- Drives a propeller gear from a small brushed motor, with a reduction of 1.64 to 1.
- Datum: the motor's front face. The shaft is 1.0 mm in diameter, knurled, and stands out by 4.0. A collar round it is 0.4 high.
- Mating gear: acetal, 23 teeth, module 0.3, 20 degrees, profile shift -0.55, tip diameter 7.5, root 5.85. Its axis is 5.6 away and its teeth lie from 0.7 to 3.3.
- That gear is lowered into mesh from above once the pinion is in place.
- The lid's underside is at 5.2.
- Full load: 0.67 mN m at 36,100 rpm, in one direction, without added oil.
- 400,000 a year.

23 teeth and a ratio of 1.64 call for 14 teeth. With so few, the roots get thin, so I shift the profile outward by 0.3. The tips measure 5.05 mm and the roots 3.4, which leaves 0.15 mm of clearance to the gear at both.

PA6 runs against the acetal gear, because unlike plastics wear each other less. Moulding gives the fine teeth and the bore in one shot.

The 0.97 mm bore grips the knurl, and is held to ±0.03 so that the knurl's crests still bite at the widest. It is blind, 3.3 mm deep: the shaft's end stops on its floor and sets the height, 0.3 mm clear of the motor's collar. The body is 4 mm tall and covers the gear's whole face. The teeth are bevelled over the top 0.4 mm, where the gear slides in.

CAD program (build123d, mm):

```python
"""Pinion. z = 0 is its lower end, 0.7 above the motor's front face."""

import math
from build123d import *

LEAD_IN = 0.3
MODULE = 0.3
PINION_TEETH = 14
PINION_SHIFT = 0.3
CENTRES, PINION_D, GEAR_D, ROOT_PLAY, TOOTH_LEAD_IN = 5.6, 5.05, 7.5, 0.15, 0.4
PINION_Z, PINION_H, PINION_BORE = 24.2, 4.0, 0.97
TUBE_Z = 4.6
TUBE_FLOOR = 1.4
LEDGE_H = 1.0
MOTOR_L = 16.5
MOTOR_SHAFT_L = 4.0
MOTOR_Z = TUBE_Z + TUBE_FLOOR + LEDGE_H
MOTOR_TOP = MOTOR_Z + MOTOR_L


def polar(r, angle):
    return r * math.cos(math.radians(angle)), r * math.sin(math.radians(angle))


def turned(points, axis=Axis.Z):
    """A body of revolution from (radius, height) corners."""
    with BuildPart() as body:
        with BuildSketch(Plane.XZ):
            Polygon(*points, align=None)
        revolve(axis=axis)
    return body.part


def tooth_outline(teeth, shift, tip, root):
    """Involute teeth, the first one on +x."""
    pressure = math.radians(20)
    pitch = MODULE * teeth / 2
    base = pitch * math.cos(pressure)
    involute = lambda r: math.tan(a := math.acos(min(base / r, 1))) - a
    at_pitch = MODULE * (math.pi / 2 + 2 * shift * math.tan(pressure)) / (2 * pitch)
    half = lambda r: math.degrees(at_pitch + involute(pitch) - involute(r))
    flank = [base + (tip - base) * k for k in (0, 0.4, 1)]
    with BuildSketch() as outline:
        with BuildLine():
            for k in range(teeth):
                at, step = 360 * k / teeth, 360 / teeth
                for side in (-1, 1):
                    Line(polar(root, at + side * half(base)), polar(base, at + side * half(base)))
                    ThreePointArc(*[polar(r, at + side * half(r)) for r in flank])
                ThreePointArc(polar(tip, at - half(tip)), polar(tip, at), polar(tip, at + half(tip)))
                ThreePointArc(polar(root, at + half(base)), polar(root, at + step / 2), polar(root, at + step - half(base)))
        make_face()
    return outline.sketch


def tooth_lead_in(tip, root, end, way):
    """What is bevelled off the teeth at the end that slides into mesh; they run on upward (way 1) or downward (-1)."""
    return turned([(root - 0.1, end), (tip + 0.1, end), (tip + 0.1, end + way * TOOTH_LEAD_IN)])


def blind_seat(d, depth):
    """A press seat with a lead-in below; the shaft's end stops on its floor."""
    return turned([(0, 0), (d / 2 + 0.15, 0), (d / 2, LEAD_IN), (d / 2, depth), (0, depth)])


tip, root = PINION_D / 2, CENTRES - GEAR_D / 2 - ROOT_PLAY
with BuildPart() as pinion:
    with BuildSketch():
        add(tooth_outline(PINION_TEETH, PINION_SHIFT, tip, root))
    extrude(amount=PINION_H)
    add(tooth_lead_in(tip, root, PINION_H, -1), mode=Mode.SUBTRACT)
    add(blind_seat(PINION_BORE, MOTOR_TOP + MOTOR_SHAFT_L - PINION_Z), mode=Mode.SUBTRACT)

result = pinion.part
```
